In a window-cleaning robot, a toothed belt runs in a tunnel that is open toward the glass. This part closes the tunnel's inboard side and holds the inboard ends of its axles. x runs along the belt, z up from the glass, and depth inboard from the belt's middle.

- Case rim at depth 11: tunnel from x = −48.5 to 51, top at z = 37.4, upper corners R14 and R7, wall 1.9 mm. Pilot holes of 1.75 mm at (−46.2, 35.2), (0, 41.2), (49.4, 38.4).
- Fixed 4 mm axles at (0, 18) and (−27.5, 19), ending at depth 10.
- Wheel bush on the first axle: 8 mm outside, ending at depth 3.2. The second axle carries an 8 mm sleeve, 1 mm eccentric, ending at depth 6.4.
- Drive shaft's bush at (27.5, 18): 6 mm outside, 4 mm long, starting at depth 6.6.
- Wheels on the sleeve and on the drive shaft: hubs ending at depth 6.4, inside rims of 22 mm bore that reach depth 9.3.
- Chassis rib: face at depth 13.8, up to z = 24.
- Chassis floor: a 2 mm foam gasket with its free top at z = 15. The part's lower edge, at z = 14.3, squeezes it.
- Load: 36 N of suction on the belt and 15 N of belt tension, both shared with the case; side pushes; water.
- 40,000 a year.

Two axles and a shaft need their free ends supported in line, so one moulded ABS plate carries all three supports. It is 1.9 mm thick, follows the case's rim, and has three lobes for 2.2 mm screws.

Each support is a boss that also stops its wheel from wandering. The first is 8.8 mm across and ends 0.2 mm from the wheel's bush. The second is 10 mm across, so it covers the eccentric sleeve at any setting. The third holds the shaft's bush in a tight bore.

The axle bores have 0.06 mm of room, because the axles are already fixed in the case and the plate must slide over both. All bosses and bores draw in one direction, so the mould needs no slides.

On the outside, three low pads end about 0.3 mm from the chassis rib. A sideways push then goes into the rib instead of bending the plate.

The model, in build123d:

```python
"""Track cover. y runs outboard from the belt's middle, so a depth inboard is -y."""

import math
from build123d import *

THIN = 1.6
FINE_DRAFT = 0.6
LEAD_IN, GRIP = 0.4, 2.9  # chamfer of a seat, and the length over which an axle's bore has no draft
SMALL_CLEAR = 2.6
SMALL_BOSS = 4.8
FRAME_W = 1.4
FRAME_Z = 24
FRAME_IN = -14.5
AXLE_Z = 18
BELT_PITCH = 5
BELT_TEETH = 40
PULLEY_TEETH = 18
AXLE_D = 4
END_PLAY = 0.2
WHEEL_BUSH = (4, 8, 12)
JOURNAL_BUSH = (3, 6, 4)
IDLER_BUSH = (8, 11, 16)
BUSH_FLANGE_T = 2
TIGHT_IN_ABS = 0.06
HUB_TO = 6.8
HALF_HUB = 6.4
ECCENTRIC = 1
COVER_Y = -11
CASE_Z, TUNNEL_FROM, TUNNEL_TO, TUNNEL_Z, CASE_WALL = 14.3, -48.5, 51, 37.4, 1.9
TRACK_COVER_SCREWS = [(-46.2, 35.2), (0, 41.2), (49.4, 38.4)]
WHEELBASE = (BELT_TEETH - PULLEY_TEETH) * BELT_PITCH / 2
PULLEY_AT, ROAD_WHEEL_AT, IDLER_AT = [(x * WHEELBASE / 2, AXLE_Z) for x in (1, 0, -1)]
AXLES = [ROAD_WHEEL_AT, (IDLER_AT[0], AXLE_Z + ECCENTRIC)]
HUB_FROM, THRUST_Y = HUB_TO + BUSH_FLANGE_T - WHEEL_BUSH[2], HALF_HUB + END_PLAY
BASE = (Align.CENTER, Align.CENTER, Align.MIN)
CUT = Mode.SUBTRACT


def across(y):
    """A plane square to the axles: it is sketched in x and z, and a positive extrusion goes inboard."""
    return Plane.XZ.offset(-y)


def lean(height, draft=FINE_DRAFT):
    return abs(height) * math.tan(math.radians(draft))


def peg(d, root, tip, mode=Mode.ADD, draft=FINE_DRAFT):
    """A drafted boss, or a cored hole, along z: d across at its tip."""
    radii = [d / 2 + lean(tip - root, draft), d / 2]
    with Locations((0, 0, min(root, tip))):
        Cone(*(radii if tip > root else radii[::-1]), abs(tip - root), align=BASE, mode=mode)


def rod(d, start, end, mode=Mode.ADD):
    with Locations((0, 0, min(start, end))):
        Cylinder(d / 2, abs(end - start), align=BASE, mode=mode)


def bore(d, mouth, bottom, drafted_for=0):
    """A hole along z with its lead-in; it is d across from the depth at which its draft ends."""
    inward = math.copysign(1, bottom - mouth)
    if drafted_for < abs(bottom - mouth):
        rod(d, mouth, bottom, CUT)
    if drafted_for:
        peg(d, mouth, mouth + inward * drafted_for, CUT)
    peg(d + 2 * lean(max(drafted_for - LEAD_IN, 0)), mouth, mouth + inward * LEAD_IN, CUT, 40)


def tunnel_outline(grow):
    """Round the belt, open toward the glass."""
    with BuildSketch() as outline:
        with Locations((TUNNEL_FROM - grow, CASE_Z if grow > 0 else 0)):
            Rectangle(TUNNEL_TO - TUNNEL_FROM + 2 * grow, TUNNEL_Z + grow - (CASE_Z if grow > 0 else 0), align=Align.MIN)
        corners = outline.vertices().group_by(Axis.Y)[-1].sort_by(Axis.X)
        fillet(corners[0], 14 + grow)
        fillet(outline.vertices().group_by(Axis.Y)[-1].sort_by(Axis.X)[-1], 7 + grow)
    return outline.sketch


def on_axles(points):
    """Places whose z points outboard, at these (x, z)."""
    return Locations(*[Location((x, 0, z), (-90, 0, 0)) for x, z in points])


with BuildPart() as cover:
    with BuildSketch(across(COVER_Y)):
        add(tunnel_outline(CASE_WALL))
        with Locations(*TRACK_COVER_SCREWS):
            Circle(SMALL_BOSS / 2 + 0.6)
            Circle(SMALL_CLEAR / 2, mode=CUT)
    extrude(amount=CASE_WALL)
    for at, d, face in zip(AXLES, (WHEEL_BUSH[1] + 0.8, IDLER_BUSH[0] + 2 * ECCENTRIC), (HUB_FROM - END_PLAY, -THRUST_Y)):
        with on_axles([at]):
            peg(d, COVER_Y, face)  # wide enough to keep the wheel and its bush on
            bore(AXLE_D + 0.06, face, COVER_Y, face - COVER_Y - GRIP)
    with on_axles([PULLEY_AT]):
        peg(JOURNAL_BUSH[1] + 2 * THIN, COVER_Y, -THRUST_Y)
        bore(JOURNAL_BUSH[1] - TIGHT_IN_ABS, -THRUST_Y, -THRUST_Y - JOURNAL_BUSH[2])
    with on_axles([(x, FRAME_Z - 3.5) for x, _ in (PULLEY_AT, *AXLES)]):  # pads that lean on the chassis rib when the track is pushed sideways
        peg(4, COVER_Y - CASE_WALL, FRAME_IN + FRAME_W / 2 + END_PLAY, draft=30)

result = cover.part
```
